- Gives a gripper its signal socket and air lines at a robot's wrist, and anchors the cable loop that feeds them.
- Datum: the wrist's side face, y = 0, y outward; x and z from the pitch axis, z up.
- Wrist: M6 threads at (x, z) = (-10, -82) and (18, -82).
- Facing -x, toward the gripper: a 26-pin socket with a 41 mm square flange, 29 mm opening and M3 screws on 31 x 31; two air unions, 14.5 mm holes, 17 mm across flats.
- Facing +x: a cable gland with a 68 x 44 mm flange, 34 mm opening and two M5 screws 54 mm apart.
- Socket and gland need about 20 mm behind them for leads to turn.
- A motor sits above z = -63. Room down to z = -125, out to y = 100.
- Allow 200 N of pull on the gland if the loop snags.
- 120 a year.

Socket and gland look opposite ways, so a channel suits them: one leg for each, and a back that screws to the wrist. It is a single strip of 4 mm S235, laser cut and bent twice, 46 mm high to hold the 44 mm gland flange. It lies from z = -114 to -68, 5 mm under the motor's pad.

The legs stand 97 mm apart inside, so that the leads can turn from gland to socket. The front leg reaches y = 92, with both unions one above the other near the back and the socket outside them. The rear leg reaches 86 and carries the gland at y = 49.

A snagged loop bends the rear leg hardest beside the gland's opening: 100 N x 27 mm over a 12 x 4 section is 84 MPa, about a third of the steel's yield.

Thickness also serves the threads. The M3 and M5 holes are tapped in the sheet, so socket and gland come off from outside; only the air unions need nuts between the legs.

The part in FreeCAD (millimetres):

```python
"""Outlet bracket. Its back lies on the wrist at y = 0. The front leg carries the tool's socket and air unions, the rear one the gland that takes the pull of the J4 loop."""

import FreeCAD as App
import Part
from FreeCAD import Vector

ROLL_Y = 698
METRIC = {3: (0.5, 3.4, 6.5), 4: (0.7, 4.5, 8), 5: (0.8, 5.5, 10), 6: (1, 6.6, 11), 8: (1.25, 9, 15), 10: (1.5, 11, 18), 12: (1.75, 13.5, 20), 16: (2, 17.5, 26)}
PANEL_T = 4
BEND_R = 4
ROUND_CUTOUT = 29
ROUND_HOLES = 31
UNION_HOLE = 14.5
OUTLET_X, OUTLET_LEGS, OUTLET_Z, OUTLET_SCREWS = (-34, 63), (92, 86), (-114, -68), ((-10, -82), (18, -82))  # a channel: the insides of its legs, and their lengths
OUTLET_SOCKET_Y, OUTLET_UNIONS, OUTLET_GLAND_Y = 764, ((726, -80), (726, -102)), 747
GLAND_PITCH = 54
GLAND_SCREW = (5, 12)
GLAND_HOLE = 34


def grid(centre, pitch):
    return [(centre[0] + a * pitch[0] / 2, centre[1] + b * pitch[1] / 2) for a in (-1, 1) for b in (-1, 1)]


GLAND_SCREWS = [(way * GLAND_PITCH / 2, 0) for way in (1, -1)]


def bend_radius(thickness):
    return max(BEND_R, thickness)


def folded(points, thickness, length):
    """A bent strip: its left face runs through the points, with a right angle at each, and it is drawn out along z."""
    out = [(b - a).cross(Vector(0, 0, 1)).normalize() * thickness for a, b in zip(points, points[1:])]
    outside = [p + shift for p, shift in zip(points, [out[0], *(a + b for a, b in zip(out, out[1:])), out[-1]])]
    strip = Part.Face(Part.makePolygon([*outside, *points[::-1], outside[0]])).extrude(Vector(0, 0, length))
    for left, right, before, after in zip(points[1:], outside[1:], out, out[1:]):
        for corner, more in zip((left, right) if before.cross(after).z > 0 else (right, left), (0, thickness)):
            middle = corner + Vector(0, 0, length / 2)
            edges = [e for e in strip.Edges if (e.CenterOfMass - middle).Length < 0.001]
            strip = strip.makeFillet(bend_radius(thickness) + more, edges)
    return strip


OUTLET_SOCKET = (OUTLET_SOCKET_Y - ROLL_Y, sum(OUTLET_Z) / 2)
OUTLET_GLAND = (OUTLET_GLAND_Y - ROLL_Y, OUTLET_SOCKET[1])
OUTLET_AIR = [(y - ROLL_Y, z) for y, z in OUTLET_UNIONS]
OUTLET_HOLES = [(ROUND_CUTOUT, [OUTLET_SOCKET]), (UNION_HOLE, OUTLET_AIR)], [(GLAND_HOLE, [OUTLET_GLAND])]  # of each leg: size and places
OUTLET_THREADS = (3, grid(OUTLET_SOCKET, (ROUND_HOLES,) * 2)), (GLAND_SCREW[0], [(OUTLET_GLAND[0] + x, OUTLET_GLAND[1]) for x, _ in GLAND_SCREWS])

front, rear = OUTLET_X
profile = [(front, OUTLET_LEGS[0]), (front, PANEL_T), (rear, PANEL_T), (rear, OUTLET_LEGS[1])]
bracket = folded([Vector(x, y, OUTLET_Z[0]) for x, y in profile], PANEL_T, OUTLET_Z[1] - OUTLET_Z[0])

tools = [Part.makeCylinder(METRIC[6][1] / 2, PANEL_T + 2, Vector(x, -1, z), Vector(0, 1, 0)) for x, z in OUTLET_SCREWS]
for x, holes, threads in zip(OUTLET_X, OUTLET_HOLES, OUTLET_THREADS):
    for d, spots in (*holes, threads):
        for y, z in spots:
            tools.append(Part.makeCylinder(d / 2, 2 * (PANEL_T + 1), Vector(x - PANEL_T - 1, y, z), Vector(1, 0, 0)))

result = bracket.cut(tools)
Part.show(result)
```
